A servo motor's middle housing grips the stator and joins the front and rear brackets. The front joint face is the datum, with distances to the rear.

1. Stator: a closed ring of twelve steel segments, 83.1 ± 0.02 across and 45 long, from 0.5 ahead of the datum to 44.5 behind it. The frame must hold the segments together and centred, without slip at 8.92 N m.
2. Brackets: joints at 0 and 43.5, each with a register of 85 H7, 2.2 deep, and an O-ring of 85 × 1 round it.
3. Each bracket is held by four M4 screws on a 95 circle, at 60° from the horizontal and every 90° on, anticlockwise as seen from the front. They reach up to 10.5 into the frame.
4. It carries away about 87 W of winding heat, in 40 °C air.
5. We need 20,000 a year.

The section is the same all along, so it is extruded in 6063-T6, which conducts heat well, then sawn, bored and tapped.

The bore is 83, 0 to -0.035, so the ring is gripped by 0.08 to 0.155. Heated by 130 K, the frame opens by 23e-6 × 130 × 83 = 0.25 and drops over the segments. A lip of 81.5 stops them, and retaining compound backs the grip when hot.

The round is 90 across, leaving a 3.5 wall. That is too thin for M4 threads, so eight rails stand outside it and the screws use four of them. The threads are 12 deep at each end, with 4 mm of metal to the bore. Each rail has two shallow grooves.

The spigots are 2 long and turned to 84.93, true to the bore. The shrink makes them grow to a close fit in the 85 registers. The rear one is only about 1 mm thick, because the stator reaches into it.

The model, in CadQuery:

```python
"""Stator frame.

It is drawn on the motor's axis z, forward from the motor's mounting face, so the front joint face, the brief's datum, lies at z = -29.5; y is up.
"""

import math
import cadquery as cq

FRONT_JOINT = -29.5
REAR_JOINT = -73
FRAME_PLAY = 0.07
REGISTER_D = 85
SPIGOT_L = 2
BODY_R = 45
RAIL_IN, RAIL_OUT, RAIL_TOP, RAIL_FOOT = 20.3, 27.7, 45.5, 28
FIN_W, GROOVE_W, GROOVE_DEPTH = 1.2, 1.9, 1.5
TIE_CIRCLE = 95
TIE_ANGLE = 60
TIE_TAP, TIE_DRILL = 12, 15
STACK_FRONT = -29
STATOR_D = 83
FRAME_STOP_D, FRAME_HOLLOW_D = 81.5, 80.5
TAP_DRILL = {2.5: 2.05, 3: 2.5, 4: 3.3, 5: 4.2}


def polar(r, angle):
    return r * math.cos(math.radians(angle)), r * math.sin(math.radians(angle))


def lean(length, angle):
    return length * math.tan(math.radians(angle))


TIE_HOLES = [polar(TIE_CIRCLE / 2, TIE_ANGLE + 90 * k) for k in range(4)]


def spigot(d, joint, way):
    """A spigot that stands out from the joint face toward way."""
    r, end = d / 2, joint + way * SPIGOT_L
    return [(r - 0.3, end), (r, end - way * 0.3), (r, joint)]


FRAME_FRONT, FRAME_REAR = spigot(REGISTER_D - FRAME_PLAY, FRONT_JOINT, 1), spigot(REGISTER_D - FRAME_PLAY, REAR_JOINT, -1)
FRAME_BORE = [(STATOR_D / 2 + 0.2, FRAME_REAR[0][1]), (STATOR_D / 2, FRAME_REAR[0][1] + 0.6), (STATOR_D / 2, STACK_FRONT)]
FRAME_STOP = [(FRAME_STOP_D / 2 + 0.2, FRAME_FRONT[0][1]), (FRAME_STOP_D / 2, FRAME_FRONT[0][1] - 0.2), (FRAME_STOP_D / 2, STACK_FRONT - 0.5)]


def turned(points):
    """The outline of (radius, z) points, revolved about z."""
    return cq.Workplane("XZ").polyline(points).close().revolve(360, (0, 0, 0), (0, 1, 0))


def bored(profile, way):
    """What a boring tool takes: all inside the profile, which it enters toward way."""
    (r, z), (_, floor) = profile[0], profile[-1]
    return turned([(0, z - way), (r, z - way), *profile, (0, floor)])


def faced(profile, way):
    """What a turning tool takes: the stock ahead of the profile and all round it, entered toward way."""
    (_, z), (_, shoulder) = profile[0], profile[-1]
    return turned([(0, z - 3 * way), (0, z), *profile, (70, shoulder), (70, z - 3 * way)])


def tapped_hole(size, tap, drill):
    """A blind tapped hole below z = 0: countersink, thread at its major diameter, core hole and drill point."""
    r, core = size / 2, TAP_DRILL[size] / 2
    return turned([(0, 0), (r + 0.2, 0), (r, -0.2), (r, -tap), (core, -tap), (core, -drill), (0, -drill - lean(core, 20))])


def extruded_frame():
    """The extruded section, before its bore is turned."""
    length = FRONT_JOINT - REAR_JOINT + 2 * SPIGOT_L
    base = cq.Workplane("XY", origin=(0, 0, REAR_JOINT - SPIGOT_L))
    rail_xs = [side * (RAIL_IN + RAIL_OUT) / 2 for side in (-1, 1)]
    groove_xs = [x + side * (GROOVE_W + FIN_W) / 2 for x in rail_xs for side in (-1, 1)]

    grooves = (
        base.pushPoints([(x, RAIL_TOP) for x in groove_xs])
        .rect(GROOVE_W, 2 * GROOVE_DEPTH)
        .extrude(length)
        .edges("|Z")
        .fillet(0.6)
    )
    rails = (
        base.pushPoints([(x, (RAIL_TOP + RAIL_FOOT) / 2) for x in rail_xs])
        .rect(RAIL_OUT - RAIL_IN, RAIL_TOP - RAIL_FOOT)
        .extrude(length)
        .cut(grooves)
    )

    # The circle's seam lies under a rail.
    body = base.transformed(rotate=(0, 0, TIE_ANGLE)).circle(BODY_R).extrude(length)
    for k in range(4):
        body = body.union(rails.rotate((0, 0, 0), (0, 0, 1), 90 * k))

    body = (
        body.edges("|Z")
        .filter(lambda e: abs(math.hypot(e.Center().x, e.Center().y) - BODY_R) < 1e-4)
        .fillet(0.8)
    )
    body = (
        body.edges("|Z")
        .filter(lambda e: abs(max(abs(e.Center().x), abs(e.Center().y)) - RAIL_TOP) < 1e-4)
        .fillet(0.4)
    )
    return body.cut(base.circle(FRAME_HOLLOW_D / 2).extrude(length))


frame = (
    extruded_frame()
    .cut(faced(FRAME_FRONT, -1))
    .cut(faced(FRAME_REAR, 1))
    .cut(bored(FRAME_BORE, 1))
    .cut(bored(FRAME_STOP, -1))
)

front_hole = tapped_hole(4, TIE_TAP, TIE_DRILL)
rear_hole = front_hole.rotate((0, 0, 0), (0, 1, 0), 180)
for x, y in TIE_HOLES:
    frame = frame.cut(front_hole.translate((x, y, FRONT_JOINT)))
    frame = frame.cut(rear_hole.translate((x, y, REAR_JOINT)))

result = frame
```
